This part covers the left drive wheel of a robot vacuum and holds down its swinging arm. Measure x ahead of the axle, y out from the robot's middle, z above the floor. The wheel, 70 × 18 mm, runs at y 125 with its axle at z 35, and pushes up with 16 N. The arm pivots at x 63.3, z 30.5 on a 32 mm collar inside and a 10 mm journal outside, in half-open saddles on the chassis at y 90 to 92 and 116 to 118. Its horn, x 68 to 76 and y 93 to 103, rises past z 75 and swings back by 24°; both ends need a stop. A 10 N spring hooks on at x −4.5, y 96.5, z 79. A microswitch with two 2 mm holes, 6.5 apart, sits at (57, 109). A 6 mm pivot of the mop head lies at x −32, z 26, in the inner wall. Chassis holes for 2.9 × 9.5 mm thread-forming screws come from below at (15, 87.4), (−20, 141.2) and (78, 120.6), z 12. The robot's deck is at z 84. 50,000 a year.

The housing goes on from above, after arm and mop head lie in their saddles. So its bearing openings are slots with round tops, open at the bottom: they close over the pivots, and need no slides in the mould.

It is moulded in PC-ABS, which bears the knocks of the arm on its stops, with 2 mm walls. In plan it is an L: narrow beside the gears, wider round the wheel, with 1.5 mm over the tyre.

The roof has a slot from x 49.3 to 76. Its front end stops the horn with the wheel home, its rear end at 24°, when the wheel has dropped 26 mm.

The spring's eye sits over a stepped peg, whose shoulder keeps it at its height. The pull bends the root by 10 N × 5.5 mm = 55 N·mm; at 5.4 mm across that is under 4 MPa. Two short pegs take the microswitch.

The part in FreeCAD (millimetres):

```python
"""Left wheel housing."""

import math
import FreeCAD as App
import Part
from FreeCAD import Vector

DRAFT = 0.5  # least draft of the mouldings
WALL = 2  # the robot's mouldings
THICK = 3  # the floor of the robot's chassis
SIDES = (1, -1)  # left, right
PILOT = 2.4
BOSS_D = 6.2
PIN_GRIP = 0.06
BELLY_Z = 9
FLOOR_Z = BELLY_Z + THICK
SWITCH_PITCH = 6.5
MODULE = 0.8
SMALL_TEETH = 12
BIG_TEETH = 48
STAGE = MODULE * (SMALL_TEETH + BIG_TEETH) / 2
WHEEL_R = 35
TRAIN_RISE, TRAIN_FALL = 15, -45
FIRST = (2 * STAGE * math.cos(math.radians(TRAIN_RISE)), WHEEL_R + 2 * STAGE * math.sin(math.radians(TRAIN_RISE)))
PIVOT = (FIRST[0] + STAGE * math.cos(math.radians(TRAIN_FALL)), FIRST[1] + STAGE * math.sin(math.radians(TRAIN_FALL)))
ARM_IN = 93
ARM_DROP = 24
COLLAR_D, TRUNNION_D = 32, 10
HORN_X = (68, 76)
HORN_Y = 103
WHEEL_SPRING = (-4.5, 75.5, 96.5, 79)  # from x, to x, y, z
WHEEL_WIRE = 0.6
HOOK_Z = 82.8  # the top of the housing's peg
HOUSING_X, HOUSING_Y, HOUSING_Z = (-40.5, 43.5, 84.5), (90.1, 117.9, 138.5), 73.5
HOUSING_SCREWS = [(15, 87.4), (-20, 141.2), (78, 120.6)]
LIFT_SWITCH = (57, 109.1)
HEAD_PIVOT = (-32, 26)


def cos(angle):
    return math.cos(math.radians(angle))


def sin(angle):
    return math.sin(math.radians(angle))


def tan(angle):
    return math.tan(math.radians(angle))


def outline(*corners):
    """A wire through corners (u, v), or (u, v, radius) where they are rounded."""
    points, turns, edges = [Vector(c[0], c[1], 0) for c in corners], [], []
    for k, (p, corner) in enumerate(zip(points, corners)):
        if len(corner) < 3:
            turns.append((p, None, p))
            continue
        a = (points[k - 1] - p).normalize()
        b = (points[(k + 1) % len(points)] - p).normalize()
        half, r = a.getAngle(b) / 2, corner[2]
        middle = p + (a + b).normalize() * (r / math.sin(half) - r)
        turns.append((p + a * (r / math.tan(half)), middle, p + b * (r / math.tan(half))))
    for (start, middle, end), (after, _, _) in zip(turns, turns[1:] + turns[:1]):
        if middle is not None:
            edges.append(Part.Arc(start, middle, end).toShape())
        if (after - end).Length > 1e-6:
            edges.append(Part.LineSegment(end, after).toShape())
    return Part.Wire(edges)


def arch(at, d, y0, y1):
    """A slot with a round top, open downward, through a wall from y0 to y1."""
    x, z, r = at[0], at[1], d / 2
    foot = r / cos(1) + z * tan(1)
    right, left = Vector(x + r * cos(1), y0, z + r * sin(1)), Vector(x - r * cos(1), y0, z + r * sin(1))
    foot_left, foot_right = Vector(x - foot, y0, 0), Vector(x + foot, y0, 0)
    wire = Part.Wire([
        Part.Arc(right, Vector(x, y0, z + r), left).toShape(),
        Part.LineSegment(left, foot_left).toShape(),
        Part.LineSegment(foot_left, foot_right).toShape(),
        Part.LineSegment(foot_right, right).toShape(),
    ])
    return Part.Face(wire).extrude(Vector(0, y1 - y0, 0))


def turned(*profile, at=(0, 0)):
    """Revolves a profile of (r, z) about the upright through at."""
    face = Part.Face(outline(*profile))
    face.rotate(Vector(0, 0, 0), Vector(1, 0, 0), 90)
    solid = face.revolve(Vector(0, 0, 0), Vector(0, 0, 1), 360)
    return solid.translated(Vector(at[0], at[1], 0))


def housing_outline(grow, z):
    (x0, x1, x2), (y0, y1, y2), g = HOUSING_X, HOUSING_Y, grow
    wire = outline((x0 - g, y0 - g, 3.5 + g), (x2 + g, y0 - g, 3.5 + g), (x2 + g, y1 + g, 3.5 + g), (x1 + g, y1 + g, 1 - g), (x1 + g, y2 + g, 5 + g), (x0 - g, y2 + g, 5 + g))
    return wire.translated(Vector(0, 0, z))


def housing_block(grow, a, b):
    """The housing's outline drawn up from a to b; it narrows toward b by the draft."""
    return Part.makeLoft([housing_outline(grow, a), housing_outline(grow - (b - a) * tan(DRAFT), b)], True, True)


def make_left_wheel_housing():
    hook_x, _, hook_y, hook_z = WHEEL_SPRING
    slot_end = PIVOT[0] + (HORN_X[0] - PIVOT[0]) / cos(ARM_DROP) - (HOUSING_Z - PIVOT[1]) * tan(ARM_DROP)

    boss_r = (BOSS_D + 0.4) / 2
    bosses = [Part.makeCone(boss_r, boss_r - 10 * tan(DRAFT), 10, Vector(x, y, FLOOR_Z)) for x, y in HOUSING_SCREWS]
    housing = housing_block(0, FLOOR_Z, HOUSING_Z).multiFuse(bosses)
    housing = housing.cut(housing_block(-WALL, FLOOR_Z - 0.1, HOUSING_Z - WALL))

    peg = turned((0, HOUSING_Z - 1), (2.7, HOUSING_Z - 1), (2.55, hook_z - 0.6), (2, hook_z - 0.6), (1.95, HOOK_Z, 0.5), (0, HOOK_Z), at=(hook_x + WHEEL_WIRE / 2 + 2, hook_y))  # the peg for the spring's eye
    pins = [Part.makeCylinder((2 + PIN_GRIP + 0.01) / 2, 6, Vector(LIFT_SWITCH[0] + s * SWITCH_PITCH / 2, LIFT_SWITCH[1], HOUSING_Z - 1)) for s in SIDES]
    housing = housing.multiFuse([peg] + pins)

    slot = Part.makeBox(HORN_X[1] + 0.02 - slot_end, HORN_Y + 0.4 - (ARM_IN - 0.3), WALL + 1.5, Vector(slot_end, ARM_IN - 0.3, HOUSING_Z - WALL - 0.5))
    arches = [
        arch(PIVOT, COLLAR_D + 0.3, HOUSING_Y[0] - 1, HOUSING_Y[0] + WALL + 1),
        arch(HEAD_PIVOT, 6.3, HOUSING_Y[0] - 1, HOUSING_Y[0] + WALL + 1),
        arch(PIVOT, TRUNNION_D + 0.3, HOUSING_Y[1] + 0.5, HOUSING_Y[1] - WALL - 1),
    ]
    holes = [Part.makeCylinder(PILOT / 2, 12, Vector(x, y, FLOOR_Z - 1)) for x, y in HOUSING_SCREWS]
    for tool in [slot] + arches + holes:
        housing = housing.cut(tool)
    return housing.removeSplitter()


result = make_left_wheel_housing()
Part.show(result)
```
